Two monochromators per spectrophotometer, 1,200 a year, each need a light-tight body that keeps grating, slits and drive in line; x runs right and y rearwards from the grating's centre, z up from the bench, where M5 screws at (-30, -6), (-25, -165) and (80, -160) and 6 mm pins at (-32, -74) and (36, -74) hold it. It carries two flanged 19 x 6 mm bearings on a vertical axis at (34, -6), and on its left, at z = 24, a lead-screw motor at y = -92, an 8 mm guide rod at -74 and an M8 x 1 switch at -51. Its front face at y = -212 takes an M24 x 1.5 beam tube, a slit motor and a 21 mm port tube at x = 0, 40 and 83.5, z = 72, solenoids at x = 0 and 80, z = 22, and sometimes a detector, while a 108 mm slit disc turns inside and the twin body stands 173 mm away. A sheet-steel cover on a foam gasket closes the open top with seven M3 screws. An M4 post in the floor at (-34, -22.9) anchors the grating arm's spring, and a 3 mm pin in the front wall at x = 40, z = 56.5 stops the disc.

This body is a deep box with a few precise seats, so I cast it in sand from A356 and mill only those seats. Cut from solid, each would start as a 169 x 272 x 128 mm block of 16 kg. At 1,200 a year a sand pattern serves, without the cost of a die.

The walls taper from 10 mm or more at the floor to 7 mm at the rim, which gives draft inside and out, and the floor's inside edge has a 3 mm fillet. The casting is stress relieved before milling, so that the seats stay true.

A boss that ends 30 mm above the bench, with a 12 mm recess below it, sets the bearings' centres 15 mm apart, and one 18.99 mm bore serves both, which keeps them in line. The front wall is milled flat, so tubes and slit motor stand square to it. At 128 mm the rim is 2 mm above the slit disc. The 169 mm width leaves about 4 mm to the twin. Matt black paint absorbs stray light.

The model, in build123d:

```python
"""Housing."""

from math import asin, degrees
from build123d import *

AXIS = 72
SLIT_SPAN = 80
TUB_FACE = -212
TUB_PAD = -55
TUB_H = 128
TUB_FLOOR = 10
TUB_WALL = 12.3
DISC = (SLIT_SPAN / 2, TUB_FACE, AXIS)
DISC_STOP = 15.5
RIGHT_PORT = (83.5, TUB_FACE, AXIS)
PORT_COLLAR = (25, 4)
NOSE_D = 21
BLADE_L = 50
SOLENOIDS, SOLENOID_EARS = [(x, TUB_FACE, AXIS - BLADE_L) for x in (0, SLIT_SPAN)], (-17, 17)
PLATE_EARS = [(14, 26.5), (-14, -26.5)]
SHAFT_HOLE = 18
BOSS_H = 30
BEARING_BORE = 18.99
RECESS_H = 12
SINE_BAR = 48
PIN_D = 6
PIVOT = (34, -6)
HOME_TURN = degrees(asin(PIVOT[0] / SINE_BAR))  # from zero order to home, just past 900 nm
ARM = Pos(PIVOT) * Rot(Z=-HOME_TURN)
DRIVE_Z = 24
SCREW_Y = -92
ROD_Y = -74
HOME_Y = -51
PAD_Y, PAD_H = (-125, -42), 48
CARRIAGE_L = 24
TRAVEL = (-2, 36)
ROD_SEAT = 8
DRIVE_STOPS = [(TRAVEL[0] - PIN_D - CARRIAGE_L, ROD_Y), (TRAVEL[1], ROD_Y)]
ARM_POST = (0, -24)
SPRING_END = (ARM * Pos(ARM_POST)).position
SPRING_ANCHOR = (-34, SPRING_END.Y)
TUB_FEET = [(-30, -6), (-25, -165), (80, -160)]
TUB_SCREWS = [(-48.6, -190), (-48.6, -90), (-48.6, 15), (25, 54.6), (70.7, -55), (108.6, -185), (40, -208.5)]
TUBE_THREAD = 24
PMT_SCREWS = [(75, 52), (75, 104)]
PAD_TAPS = [(TUB_PAD, SCREW_Y - v, DRIVE_Z + u) for u, v in PLATE_EARS]
WALL_TAPS = {3: [Vector(DISC) + (u, 0, -v) for u, v in PLATE_EARS] + [(x + u, y, z) for x, y, z in SOLENOIDS for u in SOLENOID_EARS], 4: [(x, TUB_FACE, z) for x, z in PMT_SCREWS]}
X, Y, Z = Vector(1, 0, 0), Vector(0, 1, 0), Vector(0, 0, 1)
CUT, KEEP = Mode.SUBTRACT, Mode.INTERSECT


def at(point, way=Z):
    """The place at a point whose z axis runs that way; its x axis is x, or y if the way is along x."""
    return Plane(point, x_dir=Y if abs(way.X) > 0.9 else X, z_dir=way).location


def block(xs, ys, zs, mode=Mode.ADD):
    with Locations((min(xs), min(ys), min(zs))):
        Box(*(abs(b - a) for a, b in (xs, ys, zs)), align=Align.MIN, mode=mode)


def rods(points, way, d, length, mode=Mode.ADD):
    with Locations(*(at(p, way) for p in points)):
        Cylinder(d / 2, length, align=(Align.CENTER, Align.CENTER, Align.MIN), mode=mode)


def holes(points, way, d, depth):
    rods(points, way, d, depth, CUT)


def level(points, z):
    return [(x, y, z) for x, y, *_ in points]


def outline(points):
    """A polygon; a third number rounds that corner."""
    with BuildSketch() as s:
        with BuildLine():
            Polyline(*(p[:2] for p in points), close=True)
        make_face()
        for u, v, radius in (p for p in points if len(p) == 3):
            fillet(s.vertices().sort_by_distance((u, v, 0))[0], radius)
    return s.sketch


def turn(profile, places=((0, 0, 0),), mode=Mode.ADD):
    """A profile of (radius, z), revolved about z at each place."""
    solid = Solid.revolve((Plane.XZ.location * outline(profile)).face(), 360, Axis.Z)
    with Locations(*places):
        add(solid, mode=mode)


def tub_plan(grow=0):
    front = TUB_FACE + 10 - 2.2 * bool(grow)
    with BuildSketch() as s:
        add(outline([(-42, front, 5), (102, front, 5), (102, -165, 15), (69, -118, 25), (56, 48, 25), (-42, 48, 25)]))
        if grow:
            offset(amount=grow)
    return s.sketch


def housing_casting(stock=0):
    with BuildPart() as room:
        extrude(Pos(Z=TUB_FLOOR) * tub_plan(), TUB_H, Z, taper=-1.5)
        turn([(0, TUB_FLOOR), (17, TUB_FLOOR), (16, BOSS_H + stock), (0, BOSS_H + stock)], [PIVOT], CUT)
        fillet(room.edges().group_by(Axis.Z)[0], 3)
    with BuildPart() as p:
        extrude(Pos(Z=-stock) * tub_plan(TUB_WALL), TUB_H + 2 * stock, Z, taper=1)
        extrude(Pos(Z=-stock) * outline([(TUB_PAD - 2.5, PAD_Y[0]), (-48, PAD_Y[0]), (-48, PAD_Y[1]), (TUB_PAD - 2.5, PAD_Y[1])]), PAD_H + stock, Z, taper=1.5)
        add(room.part, mode=CUT)
    return p.part


with BuildPart() as p:
    add(housing_casting())
    block((TUB_PAD, 150), (TUB_FACE, 100), (0, TUB_H), KEEP)
    holes(level([PIVOT], 0), Z, BEARING_BORE, BOSS_H)
    holes(level([PIVOT], 0), Z, 24, RECESS_H)
    for places, d in ((TUB_FEET, 5.5), (DRIVE_STOPS, PIN_D), ([SPRING_ANCHOR], 4)):
        holes(level(places, 0), Z, d, TUB_FLOOR + 1)
    holes(level(TUB_SCREWS, TUB_H), -Z, 3, 10)
    # The slit wall
    for places, d in (([DISC], SHAFT_HOLE), ([RIGHT_PORT], NOSE_D + 0.2), ([(0, TUB_FACE, AXIS)], TUBE_THREAD), (SOLENOIDS, 7), ([Vector(DISC) - Z * DISC_STOP, *WALL_TAPS[3]], 3), (WALL_TAPS[4], 4)):
        holes(places, Y, d, 12)
    holes([RIGHT_PORT], Y, PORT_COLLAR[0] + 0.1, PORT_COLLAR[1])
    # The drive's pad
    for places, d in (([(SCREW_Y, DRIVE_Z)], SHAFT_HOLE), ([(ROD_Y, DRIVE_Z)], ROD_SEAT), ([(HOME_Y, DRIVE_Z)], 8)):
        holes([(TUB_PAD, y, z) for y, z in places], X, d, 16)
    holes(PAD_TAPS, X, 3, 8)

result = p.part
```
